Under the lid of a label printer hangs a tray that carries the print head's and latch's common pivot rod. Origin: the rod's axis at the printer's middle; y rearward.

Four 2.9 mm screws hold it to lid bosses ending at z 6.5, at (±52.5, −23) and (±52.5, 14). The 4 mm rod runs across. On it turn the head bracket's flanges, x 60 to 61.2, and outside them the latch, inner faces at x ±67.6, which pulls the rod down with 18 N a side. With the lid open, the bracket's plate (underside z −1, y −61 to −30) must be caught after about 1 mm. Two latch springs, 1 N each, hook on at (±30, 15.2, 0.2).

Labels slide forward beneath, over ribs at z −9.4. A sensor board, underside z 0.4, screws at (±13.5, −21), looks down at them between its screws. The head ends at y −37; the roll, at the tray's height, begins at y 24.

Yearly: 50,000.

Rod bearings, screw towers, a sensor mount and a label guide in one part call for a moulding, and ABS carries these loads easily. The floor is 2.2 thick with its underside at z −8, so labels have 1.4 of height. Its rear lower edge is rounded to 2, because labels arrive there.

Each side wall has an 8 mm boss round the rod that reaches to x 67.4. It locates the latch with 0.2 a side and supports the rod within 1 mm of the 18 N, so the rod hardly bends. The bores are 4.15 and are formed by slides from both sides.

The front wall ends 1.1 below the head bracket's plate and catches it when the lid opens.

The latch springs hook into two ears, 2 thick, on the rear wall. They overhang the floor, so I open a window under each, and the mould shapes their undersides without another slide. Ribs of 1.6 run lengthwise between the end walls.

The model, in CadQuery:

```python
"""Head tray. The brief's origin, on the rod's axis, lies at (0, -42, 92.5) here; the axes point the same way."""

import cadquery as cq

WALL = 2.2
DRAFT = 0.6
BOSS, PILOT, CLEAR, TOWER = 6.2, 2.3, 3.2, 10.6  # for 2.9 thread-forming screws
PLATEN_Z = 75.5
PLATEN_D = 16
NIP = PLATEN_Z + PLATEN_D / 2
HEAD_H = 8
BRACKET_X = 60
BRACKET_Z = NIP + HEAD_H
HEAD_DROP = 1.1
PIVOT_Y = -42
PIVOT_Z = 92.5
ROD_D = 4
ROD_HOLE = 4.15
LATCH_X = 67.6
LATCH_SPRINGS = [(-30, -39.3), (30, -39.3)]
EYE_D = 2
EAR_Y = -26.8
EAR_Z = 92.7
TRAY_X, TRAY_Y, TRAY_Z, TRAY_JOINT = 63.55, (-77, -22), 84.5, 99
TRAY_SCREWS = [(x, y) for x in (-52.5, 52.5) for y in (-65, -28)]
BOARD_BOSS = 6.2
SENSOR_Y = -63
SENSOR_HOLES = [(-13.5, 0), (13.5, 0)]
SENSOR_EYE = (10, 5)


def level(z):
    return cq.Workplane("XY", origin=(0, 0, z))


def pair(x, y):
    return [(-x, y), (x, y)]


def shifted(points, y):
    return [(px, py + y) for px, py in points]


top, (front, rear) = TRAY_Z + WALL, TRAY_Y
sensor = shifted(SENSOR_HOLES, SENSOR_Y)
ears = [(x, EAR_Y) for x, _ in LATCH_SPRINGS]

half = [(BRACKET_X - 1.5, front), (BRACKET_X - 1.5, -55), (TRAY_X, -55), (TRAY_X, rear)]
tray = (
    level(TRAY_Z)
    .polyline(half + [(-x, y) for x, y in half[::-1]])
    .close()
    .extrude(WALL)
    .faces(">Y")
    .edges("<Z")
    .fillet(2)  # the labels run under this edge
)

# the head bracket lands here
front_wall = (
    level(top)
    .center(0, front + 1)
    .rect(2 * BRACKET_X - 3, 2)
    .extrude(BRACKET_Z - HEAD_DROP - top, taper=DRAFT)
)
rear_wall = (
    level(top)
    .center(0, rear - 1)
    .rect(2 * BRACKET_X - 3, 2)
    .extrude(EAR_Z - top, taper=DRAFT)
)
cheeks = (
    level(top)
    .pushPoints(pair(TRAY_X - WALL / 2, PIVOT_Y - 3))
    .rect(WALL, 20)
    .extrude(PIVOT_Z + 5 - top, taper=DRAFT)
)
tray = tray.union(front_wall).union(rear_wall).union(cheeks)

pivot = (
    cq.Workplane("YZ", origin=(TRAY_X - 1, PIVOT_Y, PIVOT_Z))
    .circle((ROD_D + 4) / 2)
    .extrude(LATCH_X - 0.2 - (TRAY_X - 1), taper=DRAFT)
)
tray = tray.union(pivot).union(pivot.mirror("YZ"))

ribs = (
    level(top)
    .pushPoints([p for x in (TRAY_SCREWS[-1][0], BRACKET_X - 2.5) for p in pair(x, (front + rear) / 2)])
    .rect(1.6, rear - front - 2)
    .extrude(PIVOT_Z - 2.6 - top, taper=DRAFT)
)
tray = tray.union(ribs)

# ears for the latch springs
latch_ears = (
    level(EAR_Z - 2)
    .pushPoints(shifted(ears, 0.6))
    .rect(6, 6.4)
    .extrude(2)
    .edges("|Z")
    .fillet(1)
)
ear_windows = level(TRAY_Z).pushPoints(ears).rect(6.4, 6).extrude(EAR_Z - 2 - TRAY_Z, taper=DRAFT)
eyes = level(TRAY_Z).pushPoints(ears).circle(EYE_D / 2).extrude(EAR_Z - TRAY_Z)
tray = tray.union(latch_ears).cut(ear_windows).cut(eyes)

towers = (
    level(top)
    .pushPoints(TRAY_SCREWS)
    .circle((TOWER + 0.6) / 2)
    .extrude(TRAY_JOINT - top, taper=DRAFT)
)
sensor_bosses = level(top).pushPoints(sensor).circle(BOSS / 2).extrude(BOARD_BOSS, taper=DRAFT)
tray = tray.union(towers).union(sensor_bosses)

tower_wells = (
    level(TRAY_Z)
    .pushPoints(TRAY_SCREWS)
    .circle((TOWER + 0.8 - 2 * WALL) / 2)
    .extrude(TRAY_JOINT - WALL - TRAY_Z, taper=DRAFT)
)
screw_holes = level(TRAY_Z).pushPoints(TRAY_SCREWS).circle(CLEAR / 2).extrude(TRAY_JOINT - TRAY_Z)
pilots = level(top - 0.8).pushPoints(sensor).circle(PILOT / 2).extrude(BOARD_BOSS + 0.8)
rod = (
    cq.Workplane("YZ", origin=(-LATCH_X, PIVOT_Y, PIVOT_Z))
    .circle(ROD_HOLE / 2)
    .extrude(2 * LATCH_X)
)
sensor_eye = (
    cq.Workplane("XY", origin=(0, SENSOR_Y, TRAY_Z))
    .placeSketch(cq.Sketch().rect(*SENSOR_EYE).vertices().fillet(1.5))
    .extrude(WALL, taper=DRAFT)
)
tray = tray.cut(tower_wells).cut(screw_holes).cut(pilots).cut(rod).cut(sensor_eye)

result = tray
```
